At each end of a twisting run of cable, a robot has to grip four lines side by side so that the twist stays between the grips. Measured from the middle of the clamp, the lines lie at +22 mm (28 mm thick), -2 (12), -17 (12) and -31 (10). Their centres are 18 mm above a machined pad of 116 x 40 mm. The lines are laid in sideways, so the clamp parts along their centres, and this piece is one side of it. Two M6 screws at +44 and -44 mm pull a flat steel plate down over the stack. The lines twist about 173° per metre either way, all day, in a dry housing. One of the lines is an air tube and mustn't be pinched flat. With two clamps a robot and two sides to each, that's 4,000 pieces a year.

Both sides can be one moulding, because turning a half over about its long axis leaves every line at the same place. That needs a single mould. PP is cheap, tough and kind to cable jackets, and the steel plate spreads the screws' load over it.

Each half is 104 x 28 mm and 18 mm high, which puts the line centres at the asked height. The seats are 0.8 mm smaller than their lines: enough to grip, while the air tube stays open. Over the last 5 mm or so at each side the seats flare, so that a twisting line doesn't bend over a sharp edge.

A solid block this thick would sink and cool slowly. It is therefore cored from behind, leaving walls of 2 to 3 mm round the seats, a rib along the middle and a boss at each screw. Outside faces have 1° of draft and the cores 0.6°.

The part in CadQuery (millimetres):

```python
"""Line clamp. One of two like halves, cored from behind; screwed face to face, they squeeze each line."""

import cadquery as cq

CLEARANCE = {3: 3.4, 4: 4.5, 5: 5.5, 6: 6.6, 8: 9, 10: 11, 12: 13.5, 16: 17.5}  # ISO 273
LINE_GRIP = 0.8
POWER_D = 28
RESOLVERS_D = 12
AIR_D = 12
SIGNALS_D = 10
CLAMPED_LINES = [(22, POWER_D), (-2, RESOLVERS_D), (-17, AIR_D), (-31, SIGNALS_D)]
LINE_RISE = 18
CLAMP_WALL = 2
LINE_CLAMP_BOLTS = [(-44, 0), (44, 0)]  # ISO 4762 screws, M6 x 50, class 12.9, set with thread locker


def box(length, width, r):
    return cq.Sketch().rect(length, width).vertices().fillet(r)


def line_seat(x, d):
    return (
        cq.Workplane("XY", origin=(x, 0, 0))
        .polyline([
            (0, -15),
            ((d + 2) / 2, -15),
            ((d - LINE_GRIP) / 2, -9),
            ((d - LINE_GRIP) / 2, 9),
            ((d + 2) / 2, 15),
            (0, 15),
        ])
        .close()
        .revolve(360, (0, 0, 0), (0, 1, 0))
    )


clamp = cq.Workplane("XY").placeSketch(box(104, 28, 4)).extrude(-LINE_RISE, taper=1)

core = (
    cq.Workplane("XY", origin=(0, 6.2, -LINE_RISE))
    .placeSketch(box(99, 10.4, 1.5))
    .extrude(LINE_RISE - CLAMP_WALL, taper=0.6)
    .mirror("XZ", union=True)
)
for x, d in CLAMPED_LINES:
    core = core.cut(
        cq.Workplane("XZ", origin=(x, 0, 0))
        .circle((d + 2 * CLAMP_WALL + 0.4) / 2)
        .extrude(15, both=True)
    )

# the screws' bosses
for side in (-1, 1):
    core = core.cut(
        cq.Workplane("XY", origin=(side * 49, 0, -LINE_RISE - 1))
        .placeSketch(box(20, 10, 4.5))
        .extrude(LINE_RISE + 1, taper=-0.6)
    )

clamp = clamp.cut(core)

for x, d in CLAMPED_LINES:
    clamp = clamp.cut(line_seat(x, d))

clamp = clamp.cut(
    cq.Workplane("XY")
    .pushPoints(LINE_CLAMP_BOLTS)
    .circle(CLEARANCE[6] / 2)
    .extrude(-LINE_RISE, taper=-0.6)
)

result = clamp
```
